This piece closes a small suction fan and carries its motor, whose face may reach 95 °C in a hot room. With the origin at the robot's centre and z from the floor, the fan's housing ends at z 33: a circle of inner radius 34.5 about (0, −96.5), and an outlet duct 16 wide that leaves its rear side to the right, turned 23 degrees forward and 54 long from where it touches the circle; walls are 1.8. Chassis posts for 2.9 mm screws, also at z 33, stand at (±40.5, −82) and (−22, −132). The motor is 23.8 across and weighs 30 g. It stands on (0, −93) with its face at z 37, a 6.2 pilot and two M2 holes 16 apart across the robot; it takes 8 W and gives 3.5 mN m at 15,000 rpm. The impeller's disc, 58 across, has its top at z 32.2, and its hub reaches z 33.7.

Heat picks the material. The motor takes 8 W and gives 0.0035 × 1,571 = 5.5 W, so some 2.5 W warm its seat. ABS would soften near 95 °C; PBT with 30 % glass lasts to about 130 and stays stiff under the spinning motor.

The cover is a moulded plate 1.8 thick in the outline of housing and duct. Three arms 8 wide run out to the posts, so three screws hold both the cover, with its motor, and the housing. A ring 1.2 deep fits inside the housing with 0.15 of play and keeps the impeller centred.

The motor's seat is raised by 2.2 and hollow underneath. The M2 heads are 1.6 high. Under a flat plate they would reach z 31.4 and strike the impeller's disc; in the hollow they end 1.4 above it, and the hub has room too. A 6.3 hole takes the pilot. The gate is at the front of the rim, so the seat stays flat.

The part in FreeCAD (millimetres):

```python
"""Fan cover. Glass-filled, since the warm motor is screwed to it."""

from math import sqrt

import FreeCAD as App
import Part
from FreeCAD import Vector

SIDES = (1, -1)  # right, left
WALL = 1.8
CLEAR_29 = 3.2
MOTOR_PILOT_D = 6.2
FAN_Y = -93.0
SCROLL_Y = -96.5
SCROLL_R = 34.5
SCROLL_TOP_Z = 33.0
EXHAUST_L = 54.0
EXHAUST_W = 16.0
EXHAUST_TURN = 23
FAN_POSTS = [(40.5, -82), (-40.5, -82), (-22, -132)]
FAN_MOTOR_D = 23.8
FAN_MOTOR_HOLES = 16.0
FAN_MOTOR_Z = 37.0


def both(x, y):
    return [(s * x, y) for s in SIDES]


def cylinder(d, z0, z1, x, y):
    return Part.makeCylinder(d / 2, z1 - z0, Vector(x, y, z0))


def bar(a, b, width):
    """A web with round ends from a to b."""
    a, b = Vector(a[0], a[1], 0), Vector(b[0], b[1], 0)
    along = (b - a).normalize() * (width / 2)
    across = Vector(-along.y, along.x, 0)
    return Part.Face(Part.Wire([
        Part.LineSegment(a - across, b - across).toShape(),
        Part.Arc(b - across, b + along, b + across).toShape(),
        Part.LineSegment(b + across, a + across).toShape(),
        Part.Arc(a + across, a - along, a - across).toShape(),
    ]))


def scroll_outline(grow):
    """A round casing set off the impeller's axis, with its outlet to the right."""
    r = SCROLL_R + grow
    end = EXHAUST_L + grow
    inner = EXHAUST_W + grow - SCROLL_R
    # the outlet leaves the scroll at a tangent, along X
    p1 = Vector(0, -r, 0)
    p2 = Vector(end, -r, 0)
    p3 = Vector(end, inner, 0)
    p4 = Vector(sqrt(r**2 - inner**2), inner, 0)
    face = Part.Face(Part.Wire([
        Part.LineSegment(p1, p2).toShape(),
        Part.LineSegment(p2, p3).toShape(),
        Part.LineSegment(p3, p4).toShape(),
        Part.Arc(p4, Vector(-r, 0, 0), p1).toShape(),
    ]))
    face.Placement = App.Placement(Vector(0, SCROLL_Y, 0), App.Rotation(Vector(0, 0, 1), EXHAUST_TURN))
    return face


top = SCROLL_TOP_Z + WALL
base = Vector(0, 0, SCROLL_TOP_Z)
up = Vector(0, 0, WALL)

cover = scroll_outline(WALL).translated(base).extrude(up)
for post in FAN_POSTS:
    web = bar(post, (0, SCROLL_Y), 8).translated(base).extrude(up)
    cover = cover.fuse(web).removeSplitter()

# locating rim, tapered on both sides
rim_base = Vector(0, SCROLL_Y, SCROLL_TOP_Z - 1.2)
rim = Part.makeCone(SCROLL_R - 0.35, SCROLL_R - 0.15, 1.2, rim_base)
rim = rim.cut(Part.makeCone(SCROLL_R - 1.3, SCROLL_R - 1.4, 1.2, rim_base))
cover = cover.fuse(rim).removeSplitter()

# motor seat
cover = cover.fuse(cylinder(FAN_MOTOR_D + 3, top, FAN_MOTOR_Z, 0, FAN_Y)).removeSplitter()
cover = cover.cut(cylinder(FAN_MOTOR_D - 1, SCROLL_TOP_Z, FAN_MOTOR_Z - WALL, 0, FAN_Y))

# motor pilot, with a lead-in at its mouth
pilot_d, lead = MOTOR_PILOT_D + 0.1, 0.3
cover = cover.cut(cylinder(pilot_d, top, FAN_MOTOR_Z, 0, FAN_Y))
cover = cover.cut(Part.makeCone(pilot_d / 2, pilot_d / 2 + lead, lead, Vector(0, FAN_Y, FAN_MOTOR_Z - lead)))

for x, y in both(FAN_MOTOR_HOLES / 2, FAN_Y):
    cover = cover.cut(cylinder(2.3, top, FAN_MOTOR_Z, x, y))
for x, y in FAN_POSTS:
    cover = cover.cut(cylinder(CLEAR_29, SCROLL_TOP_Z, top, x, y))

result = cover.removeSplitter()
Part.show(result)
```
